- Joins one lead of a small brushless motor to its winding; three stand side by side, 5.4 mm apart.
- Datum: the point where the lead is soldered; heights are upward from it.
- Lead: 1.5 mm² stranded copper, about 1.6 mm across when bare. It must hook in before soldering.
- A moulded plastic shelf holds the terminal between heights 3.8 and 6.8 mm.
- Above the shelf, four ends of 0.67 mm winding wire (0.73 mm over the enamel) are joined. They are laid in from above by the winding machine and fused.
- Current: 17 A in peaks, with constant vibration.
- 150,000 a year.

Copper carries the 17 A with little heat, and a flat strip 0.8 mm thick can be stamped in large numbers and tinned for soldering. It is 4.2 mm wide, which leaves 1.2 mm of air to the next terminal.

The lead hooks through a 2 mm eye. Beside the eye 2.2 x 0.8 = 1.76 mm² of copper remains, more than the lead's own 1.5 mm².

The top, at 9.5 mm, is a fork open upward so that the winding machine can lay the wire in. Its slot is 1.5 mm wide and 2 mm deep, room for the four ends two by two. The prongs can then be closed and fused through the enamel.

A 1.5 mm hole at height 5.3 mm lies in the middle of the shelf. The plastic flows through it and keeps the terminal from pulling out under vibration.

CAD program (FreeCAD, mm):

```python
"""Motor terminal."""

import math

import FreeCAD as App
import Part
from FreeCAD import Vector

TERMINAL_AT = (-21.8, 100)
TERMINAL, TERMINAL_ENDS, TERMINAL_EYE_D, ANCHOR_D, FORK = (4.2, 0.8), (-2.2, 9.5), 2, 1.5, (1.5, 2)
SHELF_Z = (103.8, 106.8)
TERMINAL_ANCHOR = (0, sum(SHELF_Z) / 2 - TERMINAL_AT[1])


def rounded(corners):
    """Face with square corners (x, y, radius), each rounded to its radius."""
    points = [Vector(x, y, 0) for x, y, r in corners]
    arcs = []
    for i, (x, y, r) in enumerate(corners):
        corner = points[i]
        back = (points[i - 1] - corner).normalize()
        ahead = (points[(i + 1) % len(points)] - corner).normalize()
        middle = corner + (back + ahead) * (r * (1 - math.sqrt(0.5)))
        arcs.append((corner + back * r, middle, corner + ahead * r))
    edges = []
    for i, (start, middle, end) in enumerate(arcs):
        edges.append(Part.LineSegment(arcs[i - 1][2], start).toShape())
        edges.append(Part.Arc(start, middle, end).toShape())
    return Part.Face(Part.Wire(edges))


def terminal_outline():
    """Corners (x, y, radius) about the lead's eye; the fork at the top takes four ends of the winding."""
    w, (foot, top) = TERMINAL[0] / 2, TERMINAL_ENDS
    half = [(w, foot, 1), (w, top, 0.4), (FORK[0] / 2, top, 0.4), (FORK[0] / 2, top - FORK[1], 0.5)]
    return half + [(-x, y, r) for x, y, r in half[::-1]]


terminal = rounded(terminal_outline()).extrude(Vector(0, 0, TERMINAL[1]))
eye = Part.makeCylinder(TERMINAL_EYE_D / 2, TERMINAL[1])
anchor = Part.makeCylinder(ANCHOR_D / 2, TERMINAL[1], Vector(*TERMINAL_ANCHOR, 0))

result = terminal.cut(eye).cut(anchor)
Part.show(result)
```
